Frame inside a robot's nodding head. From the head's centre: x right seen from the front, y back, z up. Nod axis: along x at y −5.5, z 0.8.

- Display: 49.7 × 25.8 × 1.8, centre x 1.95, back at y −20.2; flex at the right end.
- Fixed neck: journal Ø8.4, x −8.25 to −5.8; arm at x −12.2 to −8.7, front edge at y −11.5, to be stopped at 15.5° down and 20.5° up. Left of the arm an eye Ø8.6 on the axis reaches to x −20.5; its pin carries the bush. A shield 19.6 wide sweeps below at radius 21.9.
- Bush Ø6 on the axis, flange at x −25.7.
- Motor, right of x −4: collar Ø9 × 1.5; ear screws at (y, z) −5.7, 17.8 and 7.4, −10.3.
- Shell screws at (x, z) 3, 18.3 and ±17, −16.2, clamping between y −20.2 and −9.5.
- Circuit board at y −14.6, x 0 to 28; screws at x 22.6, z 10.7 and −9.7; its left edge only rests.
- Load: 0.72 N·m sideways, 41 N per bearing, with 30 N along the axis.
- Room: 61 × 44.9 oblong.
- 20,000 a year.

The sideways load tries to fold the two bearing walls over, so the shape starts from them. A 1.5 mm plate behind the display carries two cheeks: one for journal and motor, about 4 mm thick, and one for the bush, 2.3 mm. Ribs 1.2 mm thick tie the cheeks to each other and to the screw columns.

It is a PC-ABS moulding, drawn fore and aft, with one slide for the motor's seat and one for the bush's. Pockets 2.2 mm deep thin the heavy cheek, and its root is cored from the front.

- The journal runs in an 8.6 mm bore, and the motor's collar has its own pilot bore beside it. The motor's shaft is thus spared the head's load.
- Two sloped stops meet the arm's front edge. The lower one runs into the lower cross rib, so no thin fin of tool steel stands between them.
- Low ribs locate the display, and a cutout below lets the neck's shield pass.

The model, in CadQuery:

```python
"""Head carrier."""

import math
import cadquery as cq

DRAFT = 0.6  # hidden bosses and ribs
LEAN = math.tan(math.radians(DRAFT))
PILOT = 1.6
CLEAR = 2.3
BOSS = 4.2
CAN_OFFSET = 7
EAR_PITCH = 31
COLLAR, COLLAR_H = 9, 1.5
NOD_Y, NOD_Z = -5.5, 86  # near the head's centre of mass, and so the chin clears the robot's body; NOD_Z and HEAD_Z are heights above the table
NOD_DOWN = 15
NOD_UP = 20
NOD_OVERRUN = 0.5
ARM_X = (-12.2, -8.7)
ARM_FRONT = 6
JOURNAL = 8.4
HEAD_Z, HEAD_A, HEAD_C, FULLNESS = 85.2, 32.8, 24.75, 2.5
LCD_W = 49.7
LCD_H = 25.8
LCD_T = 1.8
LCD_X = 1.95  # the glass is longer at the flex's end, so it lies off the middle and the lit area on it
PLATE_Y, PLATE_BACK = -20.2, -18.7  # the carrier
HEAD_SCREWS = ((3, 18.3), (-17, -16.2), (17, -16.2))
COLUMN_Y = -9.5
CHEEK_X = (-8, -4)
BUSH_X = (-25.7, -23.3)
BUSH_D = 6
MOTOR_TILT = 25
LOW_RIB_Z = -11.6  # the carrier's lower cross rib, which the lower nod stop runs into
ADAPTER_Y = -14.6
ADAPTER_X = (0, 28)
ADAPTER_SCREWS = ((22.6, 10.7), (22.6, -9.7))
RISE = NOD_Z - HEAD_Z


def polar(radius, angle):
    return radius * math.cos(math.radians(angle)), radius * math.sin(math.radians(angle))


def upright(y):
    """A workplane across the head whose axes are x and z; its normal points to the face."""
    return cq.Workplane("XZ", origin=(0, y, 0))


def ring(*points):
    """The points of a closed outline, with the first one again at the end."""
    return [*points, points[0]]


def pins(places, d, root, tip, plane="XY", draft=DRAFT):
    """Bosses or holes of diameter d at the tip, which widen toward the root by the draft."""
    wide, length = d / 2 + abs(tip - root) * math.tan(math.radians(draft)), abs(tip - root)
    if draft:
        pin = cq.Solid.makeCone(*((wide, d / 2) if root < tip else (d / 2, wide)), length)
    else:
        pin = cq.Solid.makeCylinder(d / 2, length)
    return (
        cq.Workplane(plane)
        .workplane(offset=min(root, tip))
        .pushPoints(places)
        .eachpoint(lambda loc: pin.moved(loc), True)
        .combine()
    )


def pilots(places, mouth, end, plane="XY"):
    """Pilot holes for the 2 mm screws, with a lead-in; they have their size 3 mm in."""
    bores = pins(places, PILOT - 2 * LEAN * (abs(end - mouth) - 3), mouth, end, plane)
    return bores.union(pins(places, PILOT, mouth, mouth + math.copysign(0.4, end - mouth), plane, draft=35))


def oblong(workplane, a, c):
    """The head's rounded oblong with bowed sides, 2a wide and 2c high."""
    turns = [polar(1, 360 * k / 32) for k in range(32)]
    reach = [(abs(u) ** FULLNESS + abs(v) ** FULLNESS) ** (-1 / FULLNESS) for u, v in turns]
    points = [(a * r * v, -c * r * u) for r, (u, v) in zip(reach, turns)]
    return workplane.spline(points, periodic=True, parameters=list(range(33)), makeWire=True)


CARRIER_NOD_PLANE = cq.Plane(origin=(0, NOD_Y, RISE), xDir=(0, 1, 0), normal=(1, 0, 0))
NOD_EARS = [
    tuple(a + b for a, b in zip(polar(CAN_OFFSET, MOTOR_TILT), polar(EAR_PITCH / 2, MOTOR_TILT + turn)))
    for turn in (90, -90)
]
SEAT_Y = -13.5  # from here back the motor's cheek is flat


def motor_seat():
    """The room of the carrier's right slide: the motor's seat, its pilot bore, the journal's bore, the screw holes and the pockets."""
    front, column, (upper, lower) = SEAT_Y - NOD_Y, COLUMN_Y - NOD_Y + 0.4, NOD_EARS
    face = cq.Workplane(CARRIER_NOD_PLANE).workplane(offset=CHEEK_X[1])
    seat = (
        face.polyline([(front, -13.9), (column, -13.9), (column, -16), (17, -17), (17, 22), (column, 21), (column, 14), (front, 14)])
        .close()
        .extrude(1)
    )
    pockets = (
        cq.Sketch()
        .polygon(ring((front + 0.5, -12), (lower[0] - 1.5, -12), (lower[0] + 0.2, lower[1] + 2.5), (upper[0] + 1.6, 13.5), (front + 0.5, 13.5)))
        .push(NOD_EARS)
        .circle(BOSS / 2, mode="s")
        .reset()
        .circle(COLLAR / 2 + 1.5, mode="s")
        .rect(40, 1.3, mode="s")
    )
    return (
        seat.union(face.placeSketch(pockets).extrude(-2.2))
        .union(pins([(0, 0)], COLLAR + 0.1, CHEEK_X[1], CHEEK_X[1] - COLLAR_H - 0.2, CARRIER_NOD_PLANE))
        .union(pins([(0, 0)], JOURNAL + 0.2, CHEEK_X[1], CHEEK_X[0] - 0.4, CARRIER_NOD_PLANE, draft=0))  # runs on the neck's journal, greased
        .union(pilots(NOD_EARS, CHEEK_X[1], CHEEK_X[0] - 0.4, CARRIER_NOD_PLANE))
    )


def bush_seat():
    """The room of the carrier's left slide: the bush's bore and spot face."""
    bore = pins([(0, 0)], BUSH_D, BUSH_X[0], BUSH_X[1] + 0.3, CARRIER_NOD_PLANE, draft=0)
    return bore.union(pins([(0, 0)], BUSH_D + 2.6, BUSH_X[0] - 1, BUSH_X[0], CARRIER_NOD_PLANE, draft=3))


def cheek(outline, x0, x1, end):
    """A wall on the carrier's back: its outline about the nod axis, x0 to x1 thick at its end."""
    root = (end - PLATE_BACK) * LEAN
    wall = cq.Workplane(CARRIER_NOD_PLANE).workplane(offset=x0 - 1).placeSketch(outline).extrude(x1 - x0 + 2)
    return wall.intersect(
        cq.Workplane("XY")
        .polyline([(x0 - root, PLATE_BACK), (x1 + root, PLATE_BACK), (x1, end), (x0, end)])
        .close()
        .extrude(HEAD_C, both=True)
    )


def stop_y(z, angle):
    """Where the arm's front edge lies, at a height from the nod axis, when the head has nodded down by the angle."""
    return (z * math.sin(math.radians(angle)) - ARM_FRONT) / math.cos(math.radians(angle))


def carrier_ribs():
    """Ribs that tie the two cheeks to each other and to the columns: from, to, and height above the plate."""
    bush, motor, (top, left, right) = sum(BUSH_X) / 2, CHEEK_X[0] + 1, HEAD_SCREWS
    return [((bush, 10), (-16, 15.3), 9), ((-16, 15.3), (motor, 15.3), 9), ((CHEEK_X[1] - 1, top[1]), top, 8.6), ((bush, -10), left, 8.6),
            ((bush, RISE), (motor, RISE), 6.2), ((bush, LOW_RIB_Z), (CHEEK_X[1] - 1, LOW_RIB_Z), 2.8),
            ((CHEEK_X[1] - 1, LOW_RIB_Z), (11, LOW_RIB_Z), 3.6), ((11, LOW_RIB_Z), right, 3.6)]


def rib(start, end, height):
    """A rib with round ends, 1.2 wide at its top, which widens toward the plate by the draft."""
    length, wide = math.dist(start, end), 1.2 + 2 * height * LEAN
    angle = math.degrees(math.atan2(end[1] - start[1], end[0] - start[0]))
    return (
        upright(PLATE_BACK + height)
        .center((start[0] + end[0]) / 2, (start[1] + end[1]) / 2)
        .slot2D(length + 1.2, 1.2, angle)
        .workplane(offset=height)
        .slot2D(length + wide, wide, angle)
        .loft(ruled=True)
    )


base, (upper, lower), reach = PLATE_BACK - NOD_Y, NOD_EARS, BOSS / 2 + 0.1
motor_outline = (
    cq.Sketch()
    .polygon(ring((base, lower[1] - reach - 0.3), (lower[0] + reach + 0.9, lower[1] - reach), (upper[0] + reach - 0.6, upper[1] + reach), (base, upper[1] + reach + 0.2)))
    .vertices("not <X")
    .fillet(reach)
)
bush_outline = (
    cq.Sketch()
    .polygon(ring((base, -12.4), (base + 9, -11.6), (5.2, -4.4), (5.2, 4.4), (base + 9, 10), (base, 10.8)))
    .vertices(">X")
    .fillet(4)
)
stops = cq.Sketch()
for low, high, angle in ((LOW_RIB_Z - RISE, -7.5, NOD_DOWN + NOD_OVERRUN), (6, 9.5, -NOD_UP - NOD_OVERRUN)):
    stops = stops.polygon(ring((base, low - 0.2), (stop_y(low, angle), low), (stop_y(high, angle), high), (base, high + 0.2)))

thickness = PLATE_BACK - PLATE_Y
carrier = (
    oblong(upright(PLATE_BACK), HEAD_A - 2.8, HEAD_C - 2.6)
    .extrude(thickness)
    # room for the neck's shield
    .cut(upright(PLATE_BACK).center(0, -22).rect(24.6, 15).extrude(thickness).edges("|Y").fillet(1.5))
    # way for the display's flex
    .cut(upright(PLATE_BACK).center(LCD_X + LCD_W / 2 + 4.2, 0).rect(8, 10).extrude(thickness).edges("|Y").fillet(1))
)
# ribs round the display
carrier = carrier.union(
    upright(PLATE_Y).center(LCD_X, 0).rarray(LCD_W + 1.4, 14.4, 2, 2).rect(1, 4).extrude(LCD_T - 0.2)
).union(
    upright(PLATE_Y)
    .pushPoints([(x, side * (LCD_H / 2 + 0.7)) for x in (-11, 11) for side in (-1, 1)])
    .rect(4, 1)
    .extrude(LCD_T - 0.2)
)
carrier = (
    carrier.union(cheek(motor_outline, CHEEK_X[0] + 0.1, CHEEK_X[1], NOD_Y + lower[0] + reach + 1))
    .union(cheek(bush_outline, BUSH_X[0], BUSH_X[1] - 0.1, NOD_Y + 5.3))
    .union(cheek(stops, ARM_X[0] + 0.2, ARM_X[0] + 2.1, NOD_Y - ARM_FRONT))
)
for start, end, height in carrier_ribs():
    carrier = carrier.union(rib(start, end, height))
carrier = (
    carrier.union(pins(HEAD_SCREWS, BOSS + 0.2, -PLATE_BACK, -COLUMN_Y, "XZ"))
    .union(pins(ADAPTER_SCREWS, BOSS, -PLATE_BACK, -ADAPTER_Y, "XZ"))
    .union(pins([(ADAPTER_X[0] + 2, z) for z in (-8, 9)], 2, -PLATE_BACK, -ADAPTER_Y, "XZ"))
    .cut(pins(HEAD_SCREWS, CLEAR, -PLATE_Y, -COLUMN_Y, "XZ"))
    .cut(pilots(ADAPTER_SCREWS, -ADAPTER_Y, -PLATE_Y, "XZ"))
)
# the motor cheek's root is cored from the front
cores = (
    cq.Workplane("ZX", origin=(0, PLATE_Y, 0))
    .pushPoints([(z, sum(CHEEK_X) / 2) for z in (-6.6, 3.2, 13)])
    .rect(8.6, 1.7)
    .extrude(SEAT_Y - 0.8 - PLATE_Y, taper=1.5)
)
carrier = carrier.cut(cores).cut(motor_seat()).cut(bush_seat())

result = carrier
```
